The tube holder of a heating and cooling bath, lifted out by users when they change tube size.

It takes at least 30 microtubes: 10.8 under a 13 mm rim, 39 to the rim's top, the lowest 18 mm tapering to a round tip of about 3 mm radius. It sits on a flat plate, 130 x 80. Datum: the middle of that seat. Two pins, 10 across and 7 high with cone points, stand at (±36.25, 7.25). M4 threads lie at (±60.3, 0). The screws for them are 14 long with 6 mm of thread and a 2.8 shank, and must stay in the block when undone.

A plastic cover fits over it. Its hollow is 107 x 85, with its ceiling at z = 33.4. It rests at z = 9 outside the hollow, where it needs M3 threads at (±60.3, ±30), and its outer wall begins at x = ±65. Its holes will follow your wells.

Range -10 to 100 °C, changed in minutes, so keep it light. 100 N may press down on it. 3,000 a year.

Heat has to spread fast through little mass, so the block is 6061-T6, milled from plate and anodised. Wells at 14.5 mm leave 1.5 mm between tube rims. Seven columns span 98 mm; an eighth would make 112.5 and miss the cover's hollow. With five rows that gives 35 wells in 104 x 80.

Each well is 11 mm across and 30 deep, with a cone that follows the tube, and leaves 3 mm of metal below. The whole block weighs about 0.59 kg.

A flange 9 mm thick extends 12 mm at each end for all the screws. Each captive screw passes a tapped neck 2.5 mm long. Below it a bore, 4.5 across and 6.5 deep, holds the loose thread.

The pin holes are 10.2 mm with a wide lead-in. They lie between four wells, about 1.8 mm from the nearest well, and off the middle, so the block goes on one way only.

The part in CadQuery (millimetres):

```python
"""Block."""

import math
import cadquery as cq


def four(x, y):
    return [(-x, -y), (x, -y), (-x, y), (x, y)]


COLUMNS, ROWS, PITCH = 7, 5, 14.5
WELL_D, WELL_DEPTH, CONE_H, TIP_R, LEAD_IN = 11, 30, 18, 3, 0.5  # tube 1.5 hole
BLOCK_W, BLOCK_D, BLOCK_H, FLANGE_W, FLANGE_H = 104, 80, 33, 128, 9
SCREW_X = 60.3
BLOCK_SCREWS, SHROUD_SCREWS = [(-SCREW_X, 0), (SCREW_X, 0)], four(SCREW_X, 30)
CAPTIVE_ROOM = 6.5
DOWELS = [(side * 2.5 * PITCH, PITCH / 2) for side in (-1, 1)]  # between the wells and off the middle, so that the block fits one way only
DOWEL_HOLE = 10.2
DOWEL_DEPTH = 7.5
DOWEL_LEAD = 1
UNDERSIDE = cq.Plane(origin=(0, 0, 0), xDir=(-1, 0, 0), normal=(0, 0, -1))


def cone_angle(r, tip):
    """Half the angle of the cone that runs from radius r down onto a round tip."""
    return math.atan2(r, CONE_H - tip) - math.asin(tip / math.hypot(r, CONE_H - tip))


def conical(r, tip, length, lead_in):
    """The shape of a microtube's well, standing on its tip, with a lead-in at the mouth."""
    angle = cone_angle(r, tip)
    touch = (tip * math.cos(angle), tip - tip * math.sin(angle))
    middle = (angle + math.pi / 2) / 2
    return (
        cq.Workplane("XZ")
        .moveTo(0, 0)
        .threePointArc((tip * math.cos(middle), tip - tip * math.sin(middle)), touch)
        .lineTo(r, CONE_H)
        .lineTo(r, length - lead_in)
        .lineTo(r + lead_in, length)
        .lineTo(0, length)
        .close()
        .revolve(360, (0, 0, 0), (0, 1, 0))
    )


def make_block():
    well = conical(WELL_D / 2, TIP_R, WELL_DEPTH, LEAD_IN).val()
    wells = (
        cq.Workplane("XY", origin=(0, 0, BLOCK_H - WELL_DEPTH))
        .rarray(PITCH, PITCH, COLUMNS, ROWS)
        .eachpoint(lambda loc: well.moved(loc))
    )
    return (
        cq.Workplane("XY")
        .box(FLANGE_W, BLOCK_D, FLANGE_H, centered=(True, True, False))
        .union(cq.Workplane("XY").box(BLOCK_W, BLOCK_D, BLOCK_H, centered=(True, True, False)))
        .cut(wells)
        .copyWorkplane(cq.Workplane(UNDERSIDE))
        .pushPoints(BLOCK_SCREWS)
        .cboreHole(4, 4.5, CAPTIVE_ROOM)
        .pushPoints(SHROUD_SCREWS)
        .hole(3)
        .pushPoints(DOWELS)
        .cskHole(DOWEL_HOLE, DOWEL_HOLE + 2 * DOWEL_LEAD, 90, DOWEL_DEPTH)
    )


result = make_block()
```
